A 64 kg spindle motor stands upright on this part, which lies on the deck of a machining centre's head and shifts to tension the drive belt; 120 are needed a year. From the motor's nominal axis, the deck has M12 threads 123 mm to each side and 100 mm to front and rear, with a 170 mm wide opening between them for the belt; the motor's 204 mm square flange has a 180 mm spigot and four M12 clearance holes on a 215 mm circle at 45°, and must sit 20 mm above the deck to line up the pulleys, the lower end of its shaft carrying a 108 mm washer. A tension screw pushes from the front, 10 mm above the deck, against a belt pull of 70 / 0.051 = 1.4 kN plus pretension; the axis must move 6 mm either way, and cover walls stand 143 mm to the left and 144 mm behind.

The plate has to hold the motor rigidly, set its height and slide for the belt. A flat piece of 20 mm S235 plate does all three: its thickness is the height that the pulleys need. It is cut to shape, and only the 180 mm bore is milled, because it centres the motor. Pulley and washer pass through the same bore.

The plate measures 280 × 250 mm. This width puts the deck screws outside the motor's flange, with 12 mm between their heads and the flange, so they can be loosened with the motor in place. Their slots are 14 mm wide and 26 mm long and let the plate move 7 mm either way. Beside such a slot, though, an 18 mm screw head bears on only some 30 mm²: tightened to the 40 kN of an M12 screw of class 8.8, it presses with 1300 N/mm², where S235 takes about 490, so it would dig in and lose its grip. Each deck screw therefore has a 200 HV steel washer, 30 mm across and 6 mm thick, which bears on 300 mm² and brings this down to some 130 N/mm²; it still clears the flange by 6 mm. A common washer, 2.5 mm thick, would bend into the slot. The deck screws are M12 × 45, so that 19 mm of each is left for the deck's thread.

The motor's screws stand over the belt opening, where nuts could hardly be held. They therefore go into M12 threads through the full 20 mm of the plate.

The tension screw bears on the middle of the plain front edge. The plate is blackened.

CAD program (CadQuery, mm):

```python
"""Motor plate. The origin is on the motor's axis, in the top face; the deck is at z = -20."""

import cadquery as cq

DECK = 20
MOTOR_PLATE = (280, 250)
MOTOR_SPIGOT = 180

plate = (
    cq.Workplane("XY")
    .rect(*MOTOR_PLATE)
    .extrude(-DECK)
    .edges("|Z")
    .fillet(10)
)
plate = (
    plate.faces(">Z")
    .workplane(origin=(0, 0, 0))
    .hole(MOTOR_SPIGOT)
    .faces(">Z")
    .edges(cq.selectors.RadiusNthSelector(-1))
    .chamfer(1)
)

# slots to tension the belt; a washer 30 x 6 goes under each deck screw's head
slots = cq.Workplane("XY").rarray(246, 200, 2, 2).slot2D(12 + 14, 14, 90).extrude(-DECK)

# threads for the M12 screws of the spindle motor
threads = cq.Workplane("XY").polarArray(215 / 2, 45, 360, 4).circle(12 / 2).extrude(-DECK)

result = plate.cut(slots).cut(threads)
```
